- Needed: 4,000 a year, two in each fret-pressing tool.
- Job: takes 500 N from a pin above and shares it equally between two pressing feet. It must not yield at 750 N.
- Datum: the upper pin, 3.42 mm in plain diameter.
- The upper pin sits in a fork 3.0 mm wide. The fork's floor passes 3.1 mm from the pin on the inner side and slopes at 40 degrees. The link turns up to 10 degrees, inner end upwards.
- Feet: each hangs on a 3.42 mm pin, 5.75 mm to either side and 7 mm down. Each has a 3.0 mm slot that straddles the link.
- The floor of that slot is dished to a 12.5 mm radius and lies 3.2 mm below the foot's pin at its lowest. The feet tilt at least 5 degrees each way.
- Joints must run freely with little side play, in a dry workshop and without plating.

Both forks are 3.0 mm wide, so a flat plate 2.85 mm thick does the job with 0.15 mm of side play. It is milled from C360 brass bar, with outline and all three bores in one clamping so that the arms match, and then faced to thickness.

- **Eyes:** 2.7 mm radius round 3.5 mm bores. That clears the upper fork's floor by 0.4 mm and the feet's by 0.5 mm. The thinnest walls, 0.95 mm, lie away from the load.
- **Arch:** a straight lower edge would hit the dished floors, which rise to its level 3.5 mm from each foot's pin. A 4.8 mm radius arch between the eyes removes that metal, and an end mill can cut it.
- **Strength:** 5.3 mm of depth remains under the upper bore. Counting only that, 250 × 5.75 N·mm gives about 110 MPa, or 165 at 750 N, against some 300 for half-hard bar.

The model, in CadQuery:

```python
"""Small rocker."""

from math import asin, atan2, cos, pi, sin
import cadquery as cq

SMALL_ARM, SMALL_DROP = 5.75, 7        # rocker pivot to each foot pivot
EYE_R = 2.7                            # ends of the rockers
LINK_BORE = 3.5
HOLE_CHAMFER = 0.2                     # leads the pins in, on the front only
SMALL_T, ARCH_R, SMALL_CHAMFER = 2.85, 4.8, 0.15
SMALL_EYES = [(0, 0), (-SMALL_ARM, -SMALL_DROP), (SMALL_ARM, -SMALL_DROP)]


def polar(centre, radius, angle):
    return (centre[0] + radius * cos(angle), centre[1] + radius * sin(angle))


def small_rocker_outline():
    pivot, left, right = SMALL_EYES
    flank = atan2(SMALL_ARM, SMALL_DROP)
    arch = asin(SMALL_ARM / (ARCH_R + EYE_R))
    foot = -pi / 2 - arch              # where an eye runs into the arch
    middle = (flank + foot) / 2
    arch_top = -SMALL_DROP - (ARCH_R + EYE_R) * cos(arch) + ARCH_R
    return (
        cq.Workplane("XZ")
        .moveTo(*polar(pivot, EYE_R, pi - flank))
        .threePointArc((0, EYE_R), polar(pivot, EYE_R, flank))
        .lineTo(*polar(right, EYE_R, flank))
        .threePointArc(polar(right, EYE_R, middle), polar(right, EYE_R, foot))
        .threePointArc((0, arch_top), polar(left, EYE_R, pi - foot))
        .threePointArc(polar(left, EYE_R, pi - middle), polar(left, EYE_R, pi - flank))
        .close()
    )


rocker = (
    small_rocker_outline()
    .extrude(SMALL_T / 2, both=True)
    .faces("<Y or >Y")
    .edges()
    .chamfer(SMALL_CHAMFER)
)

result = (
    rocker
    .copyWorkplane(cq.Workplane("XZ", origin=(0, -SMALL_T / 2, 0)))
    .pushPoints(SMALL_EYES)
    .cskHole(LINK_BORE, LINK_BORE + 2 * HOLE_CHAMFER, 90)
)
```
